Nine of these go into each drone, 450 a year. All hold two 2 mm plates 32 mm apart, face to face. An M3 × 8 button screw comes through the plate at each end, on the post's axis.

Six stand in the hub, where each passes through a 6.1 mm cross hole in an arm tube. On four of those the arm also folds by hand through 54° about the post, and a nylon sleeve bored 6.3 mm turns with it. In flight the arm's leverage tries to part the plates with up to 170 N. The other three only space the plates of the camera mount. Outdoor use, dry and dusty.

The post is a spacer and a hinge pin in one, so length, squareness and a smooth outside matter. Turning from bright 6061 bar gives all three. The diameter is 6 mm, which turns freely in the tube's 6.1 mm hole and clears the 6.3 mm sleeve. The length is 32 mm between faced ends.

Each screw reaches 8 − 2 = 6 mm into the post. I tap M3 to 10.5 mm, so that the screw never bottoms before it clamps, and drill to 13 mm to give the tap room. That leaves 6 mm solid in the middle.

Around the thread the section is π/4 × (6² − 3²) = 21 mm², so 170 N is only 8 MPa. A 0.3 mm chamfer at each end lets the post enter the tube and sleeve without scraping.

CAD program (build123d, mm):

```python
"""Hub post."""

from build123d import *

M3 = 3
M3_CORE = 2.5
HUB_GAP = 32
POST_D, POST_THREAD, POST_DRILL, POST_EDGE = 6, 10.5, 13, 0.3


def outline(points, radius=0):
    """A polygon with rounded corners; a third number is that corner's own radius."""
    with BuildSketch() as sketch:
        with BuildLine():
            Polyline([p[:2] for p in points], close=True)
        make_face()
        for x, y, *own in points:
            if r := own[0] if own else radius:
                fillet(sketch.vertices().sort_by_distance((x, y, 0))[0], r)
    face = sketch.face()
    return face if face.normal_at().Z > 0 else -face


def turned(profile, plane=Plane.XY, mode=Mode.ADD):
    """A profile of (radius, height) revolved about the plane's normal."""
    revolve(plane.location * Plane.XZ.location * outline(profile), Axis(plane.origin, plane.z_dir), mode=mode)


def blind_thread(d, core, thread, depth, mouth, inward):
    """A tapped hole with the drill's point below it."""
    turned([(0, 0), (d / 2, 0), (d / 2, thread), (core / 2, thread), (core / 2, depth - 0.3 * core), (0, depth)], Plane(mouth, z_dir=inward), Mode.SUBTRACT)


r = POST_D / 2
with BuildPart() as post:
    turned([(0, 0), (r - POST_EDGE, 0), (r, POST_EDGE), (r, HUB_GAP - POST_EDGE), (r - POST_EDGE, HUB_GAP), (0, HUB_GAP)])
    blind_thread(M3, M3_CORE, POST_THREAD, POST_DRILL, (0, 0, 0), (0, 0, 1))
    blind_thread(M3, M3_CORE, POST_THREAD, POST_DRILL, (0, 0, HUB_GAP), (0, 0, -1))

result = post.part
```
